Users must see a spinning router bit without being able to touch it from the front. The guard closes the front of a chip chamber and is screwed to two flat side faces of a holder, 79 mm apart. M3 inserts lie in those faces 6 mm behind the cutter's axis, 21 and 39 mm above the work, and the faces run back at least 11 mm from the axis. A round clamp, 77 mm across and centred on the cutter, plunges to 47 mm above the work; its side lugs stop at 61. When retracted, as it is when the spindle starts, the router's nose, 61 mm across, is at 57, and its barrel, 69 across, begins at 69. The base under the guard is at 12, and the guard slides over it as the cutter is steered. Expect flying chips and knocks from hands. Annual quantity: 20.

Chips and knocks call for polycarbonate, which is clear and does not shatter as acrylic can. One strip of 2 mm sheet, milled to its outline with its holes and bent hot over a form, needs no mould. A laser would char the edges.

The inside radius is 39.5 mm, which fits the holder's faces and leaves 1 mm round the clamp. Two straight legs run 11 mm back past the axis, so the four screws go through flat material. Their holes are 3.4 mm.

The lower edge stands at 14, giving 2 mm over the base for sliding and for air to enter. The upper edge is at 72, beside the retracted barrel, so the bit stays behind it at every height. That makes the strip 58 high. The corners at the legs' ends are rounded to 2 mm.

An edge at 57, level with the retracted nose, would not keep fingers off the retracted bit: a ring 9 mm wide would stay open between edge and nose, and the collet nut turns less than 30 mm behind it, where ISO 13857 asks for 80. At 72 the barrel leaves a gap of 5 mm, for which 10 mm of distance is enough, and the nut, which turns below the nose, is at least 72 - 57 = 15 mm away.

Two neighbours must change to suit, and their designers are asked for it. The holder's side walls behind the legs, which end at 57, must rise to 72 as well, or a finger still gets in behind the legs. The clamp's lugs must end 15 higher, at 76 at full plunge, which is 4 above the guard, with their bolt moved up to the middle of what is left; lugs that stop at 61 would strike the guard 11 mm before full plunge.

The part in build123d (millimetres):

```python
"""Finger guard. A clear half round with two short legs. It reaches up past the router's nose to its barrel when that is retracted, and the clamp plunges inside it.
The z axis is the cutter's, +y is the front, and z = 0 is the guard's lower edge, 14 above the work."""

import math
from build123d import *

GUARD_R = 39.5
GUARD_T = 2
GUARD_H = 58
GUARD_LEG = 11
GUARD_EDGE = 2
GUARD_SCREWS = [(-6, 7), (-6, 25)]
CLEAR = {2: 2.4, 2.5: 2.9, 3: 3.4, 4: 4.5, 5: 5.5}
DOWN = (Align.CENTER, Align.CENTER, Align.MAX)


def layer(sketch, z0, z1, mode=Mode.ADD, plane=Plane.XY):
    extrude(plane.offset(z0) * sketch, amount=z1 - z0, dir=plane.z_dir, mode=mode)


FACES = {"+z": lambda p, z: Pos(p[0], p[1], z), "-z": lambda p, z: Pos(p[0], p[1], z) * Rot(180, 0, 0),
         "+y": lambda p, y: Pos(p[0], y, p[1]) * Rot(-90, 0, 0), "-y": lambda p, y: Pos(p[0], y, p[1]) * Rot(90, 0, 0),
         "+x": lambda p, x: Pos(x, p[0], p[1]) * Rot(0, 90, 0), "-x": lambda p, x: Pos(x, p[0], p[1]) * Rot(0, -90, 0)}


def on(face, level, points, frame=Location()):
    """Places on a face that looks the given way, each with its z pointing out of the face."""
    return [frame * FACES[face](p, level) for p in points]


def hole(places, d, depth, mouth=0.0):
    """Holes from a face inward; mouth is the width of a 45 degree lead-in."""
    with Locations(*places):
        Cylinder(d / 2, depth, align=DOWN, mode=Mode.SUBTRACT)
        if mouth:
            Cone(d / 2, d / 2 + mouth, mouth, align=DOWN, mode=Mode.SUBTRACT)


def rounded(width, depth, radius, x=0, y=0):
    with BuildSketch(mode=Mode.PRIVATE) as s:
        with Locations((x, y)):
            RectangleRounded(width, depth, radius)
    return s.sketch


def bar(a, b, ra, rb=None):
    """Two circles and the tangents between them."""
    a, b, rb = Vector(*a), Vector(*b), rb or ra
    way = (b - a).normalized()
    turn = math.degrees(math.acos((ra - rb) / (b - a).length))
    left, right = way.rotate(Axis.Z, turn), way.rotate(Axis.Z, -turn)
    with BuildSketch(mode=Mode.PRIVATE) as s:
        with BuildLine():
            Line(a + right * ra, b + right * rb)
            ThreePointArc(b + right * rb, b + way * rb, b + left * rb)
            Line(b + left * rb, a + left * ra)
            ThreePointArc(a + left * ra, a - way * ra, a + right * ra)
        make_face()
    return s.sketch


def guard_screws(x, frame=Location()):
    return on("-x", -x, GUARD_SCREWS, frame) + on("+x", x, GUARD_SCREWS, frame)


outer = GUARD_R + GUARD_T
with BuildPart() as p:
    with BuildSketch():
        for radius, mode in ((outer, Mode.ADD), (GUARD_R, Mode.SUBTRACT)):
            add(bar((0, -2 * GUARD_LEG), (0, 0), radius), mode=mode)
    extrude(amount=GUARD_H)
    layer(rounded(4 * outer, GUARD_H, GUARD_EDGE, 2 * outer - GUARD_LEG, GUARD_H / 2), -2 * outer, 2 * outer, Mode.INTERSECT, Plane.YZ)
    hole(guard_screws(outer), CLEAR[3], GUARD_T)

result = p.part
```
